- Lid of the guard round a toothed belt, high on the front of a machine's moving ram.
- Datum: the ram's front face, and the underside of the motor's mounting plate.
- The guard's front wall has its outer face at 193 mm from the ram, is 284 mm wide outside and ends 147 mm above the plate's underside.
- Its side walls splay to 386 mm outside at the ram. Their top edges rise toward it by 55 mm in 193.
- The bends between front and sides are rounded, 6 mm outside.
- The pulleys reach 71 mm up.
- Dust and chips settle here; a fitter may lean a hand on it, 200 N.
- The guard lifts off as one piece for belt work. 12 a year.

The walls already set the slope, about 16°, so a flat sheet can lie on their edges and shed chips to the front. It needs no fold, and the welded walls below stiffen it.

I cut it as a trapezium from 3 mm S235: 284 mm wide at the front and 386 mm at the ram, level with the walls' outer faces. Its length along the slope is 192 / cos 16° = 200 mm. That leaves 1 mm to the ram, so paint or weld doesn't jam the guard as it lifts off.

The front corners have a 6 mm radius to follow the rounded bends below; square ones would stick out past them. At 3 mm the sheet bears a leaning hand and welds without burning through.

The part in CadQuery (millimetres):

```python
"""Belt cover roof, drawn flat. The origin is the middle of its front edge, halfway through the sheet; y runs up the slope to the ram."""

import math
import cadquery as cq

BOX_T = 3
MOTOR_PLATE = (274, 190, 20)
BELT_COVER_TOP = (4047, 4102)
BELT_COVER_HALF = 190


def size(span):
    return span[1] - span[0]


BELT_COVER_LINE = [(BELT_COVER_HALF, -2), (MOTOR_PLATE[0] / 2 + 2, -MOTOR_PLATE[1]), (-MOTOR_PLATE[0] / 2 - 2, -MOTOR_PLATE[1]), (-BELT_COVER_HALF, -2)]
ROOF_SLOPE = math.atan2(size(BELT_COVER_TOP), MOTOR_PLATE[1] + BOX_T)


def make_belt_cover_roof():
    back, front, depth = BELT_COVER_HALF + BOX_T, BELT_COVER_LINE[1][0] + BOX_T, (MOTOR_PLATE[1] + BOX_T - 1) / math.cos(ROOF_SLOPE)
    return (
        cq.Workplane("XY")
        .polyline([(-front, 0), (front, 0), (back, depth), (-back, depth)])
        .close()
        .extrude(BOX_T / 2, both=True)
        .edges("|Z")
        .edges("<Y")
        .fillet(6)
    )


result = make_belt_cover_roof()
```
